- Carries the camera, lamp and laser pointer that look along a robot's gripper, and a socket for the disruptor's firing lead. Outdoors, hosed down: IP65.
- Datum: the middle of the wrist's flat top, over its tilt axis; x right as seen from the front, y up, z forward.
- Camera at (−5, 18) and lamp at (17, 29): M18 × 1 barrels, rims 22 across. Pointer at (−14, 37): M12 × 1, rim 15. All face forward; barrels are 20 long, with plugs and wire loops behind.
- Firing socket: M8 × 1, thread 7 long, on the right side at y 14, z 38.
- A lid at the back follows this part's outline, seals on a flat gasket and is its foot. The wires come in through its M12 gland at (0, 20), which reaches 4.2 mm into this part.
- Room: x −37 to 45; the arm's link swings past on the left.
- Weight at the wrist costs lifting capacity. 40 a year.

Three threaded barrels and a sealed joint suggest one solid box with a single opening. I mill it from 6061, open at the back, so there is only one gasket.

The front wall is 5 mm, five full threads for each barrel. That leaves 15 mm of barrel inside. The box is 48 mm long, so 28 mm remains behind the barrels for plugs and wire loops, but only 24 mm between the camera and the lid's gland. Outside it measures 60 × 49 mm, which leaves at least 4 mm round the three rims.

The side walls are 5.5 mm, because the firing socket screws into the right one. Top and bottom carry nothing and go down to 2.5 mm, which saves weight at the wrist.

The lid's four M2.5 screws sit in the corners. Inside, the corners have a 7 mm radius. That leaves about 1.9 mm of metal between each screw hole and the room; with square corners there would be only 0.25 mm. The holes are blind, so water cannot follow the threads inside. The threads of the three barrels and the firing socket do go right through, so these four are screwed in with thread sealant.

CAD program (CadQuery, mm):

```python
"""Camera housing. The origin lies on the wrist's tilt axis, 33 mm below the brief's datum."""

import cadquery as cq


def grid(xs, ys):
    return [(x, y) for x in xs for y in ys]


def both(size, middle=0):
    return (middle - size, middle + size)


EYE_THREAD = 18
CAMERA_MID, CAMERA_SIZE, CAMERA_Z = (2, 57.5), (60, 49), (22, 70)
CAMERA_LID_SCREWS = grid(both(26, CAMERA_MID[0]), both(20.5, CAMERA_MID[1]))
CAMERA_ROOM, FIRING_AT = (CAMERA_SIZE[0] - 11, CAMERA_SIZE[1] - 5, 7), (47, 38)
HEAD_CAMERA_AT = (-5, 51)
HEAD_LAMP_AT = (17, 62)
POINTER_AT = (-14, 70)
BASE = (True, True, False)


def at_x(x):
    """Workplane with coordinates (y, z); it faces +x."""
    return cq.Workplane("YZ", origin=(x, 0, 0))


def at_z(z):
    return cq.Workplane("XY", origin=(0, 0, z))


CAMERA_SIDE = at_x(CAMERA_MID[0] + CAMERA_SIZE[0] / 2)

front = at_z(CAMERA_Z[1])
back = at_z(CAMERA_Z[0])

room = (
    back.center(*CAMERA_MID)
    .box(CAMERA_ROOM[0], CAMERA_ROOM[1], CAMERA_Z[1] - CAMERA_Z[0] - 5, centered=BASE)
    .edges("|Z")
    .fillet(CAMERA_ROOM[2])
)

housing = (
    at_z(CAMERA_Z[0])
    .center(*CAMERA_MID)
    .box(*CAMERA_SIZE, CAMERA_Z[1] - CAMERA_Z[0], centered=BASE)
    .edges("|Z")
    .fillet(4)
    .cut(room)
    .cut(front.pushPoints([HEAD_CAMERA_AT, HEAD_LAMP_AT]).circle(EYE_THREAD / 2).extrude(-5))
    .cut(at_z(CAMERA_Z[1]).pushPoints([POINTER_AT]).circle(12 / 2).extrude(-5))
    .cut(at_z(CAMERA_Z[0]).pushPoints(CAMERA_LID_SCREWS).circle(2.5 / 2).extrude(9))
    .cut(CAMERA_SIDE.pushPoints([FIRING_AT]).circle(8 / 2).extrude(-6))
)

result = housing
```
